This lid covers the detectors on top of a laboratory instrument; users open it by hand many times a day. Datum: the hinge axis at the left hinge bracket's outer face; x right, y forward, z up.

- Hinge: 4.94 mm pins through brackets whose outer faces are at x 0 and 260.5.
- Opening: x -5 to 265, forward to y 231. The top is flush at z 22.
- Front rest: ribs at z 19, from y 219 to 231.
- Behind: a fixed cover, its edge at y -30, top at z 22.
- Hot gas rises from outlets at x 176, y 131 and y 199. Other detectors may be fitted at y 97 and 165.

It must stay open by itself, leaning on the fixed cover, and have no sharp edge where a hand lifts it. 2,000 a year.

A hand-lifted cover over hot gas outlets suits 1 mm steel DC01, laser-cut, edge-rounded, hemmed, bent and powder-coated. No press tool is needed at this volume.

The front edge is folded under by 12 mm into an open hem 3 mm thick. It gives the hand a round edge once the lid is ajar, stiffens the free side, and fills the step between the ribs at z 19 and the flush top at z 22.

Both sides turn down 18 mm outside the brackets. Near the hinge they deepen to 30 mm, so 8 mm of sheet lies below the pin's centre. The pin holes are 5.4 mm, loose enough for coated sheet.

The sheet runs 28 mm behind the hinge axis. At 107° its top face leans on the fixed cover's edge, 17° past upright, so its weight holds it open.

Four 14 mm vents at x 176 stand over the two outlets and the two spare places. The right edge has an 18 mm wide notch near the front, and the side flange there starts behind it. The shut lid is flush and leaves only a 2 mm gap at its front, so a finger first lifts it at this notch. Plain cut 1 mm sheet would meet that finger with square edges and miss the need for no sharp edge, so both edges round the notch, and the two corners at its mouth, are rounded to at least 0.3 mm. An edge-rounding machine does both faces of the flat blank before it is hemmed and coated, and takes the blank's other edges with it.

CAD program (build123d, mm):

```python
"""Lid, drawn in the instrument's coordinates: x right, y to the rear, z up. The brief's datum lies at (245, 276, 443), and its y runs the other way."""

import math
from build123d import *

X, Y, Z = Vector(1, 0, 0), Vector(0, 1, 0), Vector(0, 0, 1)
HEIGHT = 465
COVER_T = 1
UNDER_TOP = HEIGHT - COVER_T
LID_LEFT, LID_RIGHT, LID_FRONT, LID_BACK = 243, 507.5, 47, 304
LID_PIVOT = (276, 443)
LID_HEM = 12
LID_VENTS, LID_VENT_D = [(421, 77 + 34 * k) for k in range(4)], 14
PIN_D = 5
AXES, PLANES = {"X": X, "Y": Y, "Z": Z}, {"X": Plane.YZ, "Y": Plane.XZ, "Z": Plane.XY}


def discs(places, diameter):
    return [Face(Wire.make_circle(diameter / 2, Plane((u, v, 0)))) for u, v in places]


def slot(start, end, width):
    with BuildSketch() as sketch:
        SlotCenterPoint(((start[0] + end[0]) / 2, (start[1] + end[1]) / 2), end, width)
    return sketch.sketch.faces()


def outline(points, radius=0):
    """A closed polygon. A point's third number, or else radius, rounds that corner."""
    spots, rounded = [Vector(*p[:2]) for p in points], []
    for k, point in enumerate(points):
        r, here = point[2] if len(point) > 2 else radius, spots[k]
        back, ahead = (spots[k - 1] - here).normalized(), (spots[(k + 1) % len(spots)] - here).normalized()
        half = math.acos(back.dot(ahead)) / 2
        middle = here + (back + ahead).normalized() * (r / math.sin(half) - r) if r else None
        rounded.append((here + back * (r / math.tan(half)), middle, here + ahead * (r / math.tan(half))))
    edges = []
    for (start, middle, end), following in zip(rounded, rounded[1:] + rounded[:1]):
        if middle is not None:
            edges.append(Edge.make_three_point_arc(start, middle, end))
        if (following[0] - end).length > 1e-6:
            edges.append(Edge.make_line(end, following[0]))
    return [Face(Wire(edges))]


def offset_left(points, distance, closed=False):
    """A path shifted to its left."""
    spots, shifted = [Vector(*p[:2]) for p in points], []
    for k, here in enumerate(spots):
        legs = ([here - spots[k - 1]] if closed or k else []) + ([spots[(k + 1) % len(spots)] - here] if closed or k < len(spots) - 1 else [])
        first, last = Z.cross(legs[0]).normalized(), Z.cross(legs[-1]).normalized()
        spot = here + (first + last) * (distance / (1 + first.dot(last)))
        shifted.append((spot.X, spot.Y))
    return shifted


def pad(faces, axis, start, end, draft=0, mode=Mode.ADD, blend=0):
    """Extrudes a sketch along an axis, narrowing toward its end, whose edges blend rounds. Sketches read (y, z) on X, (x, z) on Y and (x, y) on Z."""
    way = AXES[axis] * math.copysign(1, end - start)
    placed = [face.moved(Pos(AXES[axis] * start) * PLANES[axis].location) for face in faces]
    placed = [face if face.normal_at().dot(way) > 0 else -face for face in placed]
    if not draft:
        return extrude(placed, amount=abs(end - start), dir=way, mode=mode)
    solids = [Solid.extrude(face, way * abs(end - start)) for face in placed]
    walls = lambda solid: [face for face in solid.faces() if abs(face.normal_at().dot(way)) < 0.5]
    solids = [solid.draft(walls(solid), Plane(AXES[axis] * start, z_dir=way), draft) for solid in solids]
    return add([solid.fillet(blend, solid.faces().sort_by(Axis((0, 0, 0), way))[-1].edges()) if blend else solid for solid in solids], mode=mode)


def pocket(faces, axis, start, end, draft=0, blend=0):
    return pad(faces, axis, start, end, draft, Mode.SUBTRACT, blend)


def folded(path, thickness, axis, start, end, radius=None):
    """A strip of bent sheet: path is one face of its section, and the metal lies to the left of it."""
    radius, other = radius or thickness, offset_left(path, thickness)
    left = [(Vector(*b) - Vector(*a)).cross(Vector(*c) - Vector(*b)).Z > 0 for a, b, c in zip(path, path[1:], path[2:])]
    near = [0, *[radius + thickness * turn for turn in left], 0]
    far = [0, *[radius + thickness * (not turn) for turn in left], 0]
    pad(outline([(*p, r) for p, r in zip(path, near)] + [(*p, r) for p, r in zip(other, far)][::-1]), axis, start, end)


def flange(corner, web, leg, thickness, axis, start, end):
    """A square flange at an outside corner: web is the way back along the sheet, leg the flange itself."""
    path = [(corner[0] + web[0] * 4 * thickness, corner[1] + web[1] * 4 * thickness), corner, (corner[0] + leg[0], corner[1] + leg[1])]
    folded(path if web[0] * leg[1] - web[1] * leg[0] < 0 else path[::-1], thickness, axis, start, end)


t = COVER_T
with BuildPart() as part:
    folded([(LID_BACK, HEIGHT), (LID_FRONT + 1.5 * t, HEIGHT)], t, "X", LID_LEFT + 2 * t, LID_RIGHT - 2 * t)
    hem = [(LID_FRONT + LID_HEM, HEIGHT), (LID_FRONT, HEIGHT, 1.5 * t), (LID_FRONT, HEIGHT - 3 * t, 1.5 * t), (LID_FRONT + LID_HEM, HEIGHT - 3 * t),
           (LID_FRONT + LID_HEM, HEIGHT - 2 * t), (LID_FRONT + t, HEIGHT - 2 * t, t / 2), (LID_FRONT + t, UNDER_TOP, t / 2), (LID_FRONT + LID_HEM, UNDER_TOP)]
    pad(outline(hem), "X", LID_LEFT + 2 * t, LID_RIGHT - 2 * t)
    for x, out, start in ((LID_LEFT, 1, 72), (LID_RIGHT, -1, 96)):
        flange((x, HEIGHT), (out, 0), (0, -16), t, "Y", start, LID_BACK)
        pad(outline([(start, HEIGHT - 10), (start, HEIGHT - 18, 3), (205, HEIGHT - 18), (218, HEIGHT - 30), (LID_BACK, HEIGHT - 30, 4), (LID_BACK, HEIGHT - 10)]), "X", x, x + out * t)
    pocket(discs(LID_VENTS, LID_VENT_D) + slot((LID_RIGHT - 8, 78), (LID_RIGHT + 8, 78), 18), "Z", UNDER_TOP, HEIGHT)
    # A finger lifts the lid at the notch. The whole blank is edge-rounded, but only the notch's edges and the corners at its mouth are drawn so
    middles = [(edge, edge @ 0.5) for edge in part.edges()]
    fillet([edge for edge, at in middles if at.X > LID_RIGHT - 18 and abs(at.Y - 78) < 10 and (at.X > LID_RIGHT - 3 or abs(at.Z - HEIGHT + t / 2) > t / 4)], 0.3)
    pocket(discs([LID_PIVOT], PIN_D + 0.4), "X", LID_LEFT, LID_RIGHT)

result = part.part
```
